An instrument stands off a chamber floor at 100 °C on two aluminium legs 12.7 mm wide, and its frame should stay near 50 °C. We need a spacer for each end of each leg, between leg and frame, that slows the heat yet keeps the joint rigid. An M5 and an M6 bolt pass through it, 22 mm apart on the leg's centreline, and clamp it hard; all four in a unit must be equally thick, or the instrument tilts. That makes 800 a year.

The spacer has to insulate under full bolt load without creeping, which rules out soft plastics. G10 glass-epoxy does both. It is milled wet from sheet and faced on both sides, so that a set of four has one thickness.

It is as wide as the leg, 12.7 mm, and 36 mm long, which puts 7 mm of length beyond each bolt's centre. The holes are 5.5 and 7 mm. About 394 mm² of face remains, so even 10 kN of clamping gives only 25 MPa.

At 6 mm thick and about 0.3 W/mK, each passes 0.3 × 0.000394/0.006 = 0.02 W/K. Aluminium of the same size would pass over 500 times as much. Using short blocks at the bolts, instead of one strip along the leg, leaves air in between. The upright corners are rounded 0.8 mm.

CAD program (CadQuery, mm):

```python
"""Thermal break."""

import cadquery as cq

CLEAR = {2: 2.4, 2.5: 2.7, 3: 3.4, 4: 4.5, 5: 5.5, 6: 6.6}
LEG_T, LEG_EDGE_R = 12.7, 0.8
LEG_SCREW_SPAN, MOUNT_HOLE_SPAN, MOUNT_HOLE_D = 62, 106, 7
PAD_T, PAD_L = 6, 36  # the top of each leg's height is two short thermal breaks
PAD_SPAN = (LEG_SCREW_SPAN + MOUNT_HOLE_SPAN) / 2

pad = (
    cq.Workplane("XY")
    .box(LEG_T, PAD_L, PAD_T, centered=(True, True, False))
    .edges("|Z")
    .fillet(LEG_EDGE_R)
    .faces(">Z")
    .workplane(origin=(0, 0, PAD_T))
    .pushPoints([(0, (LEG_SCREW_SPAN - PAD_SPAN) / 2)])
    .hole(CLEAR[5])
    .pushPoints([(0, (MOUNT_HOLE_SPAN - PAD_SPAN) / 2)])
    .hole(MOUNT_HOLE_D)
)

result = pad
```
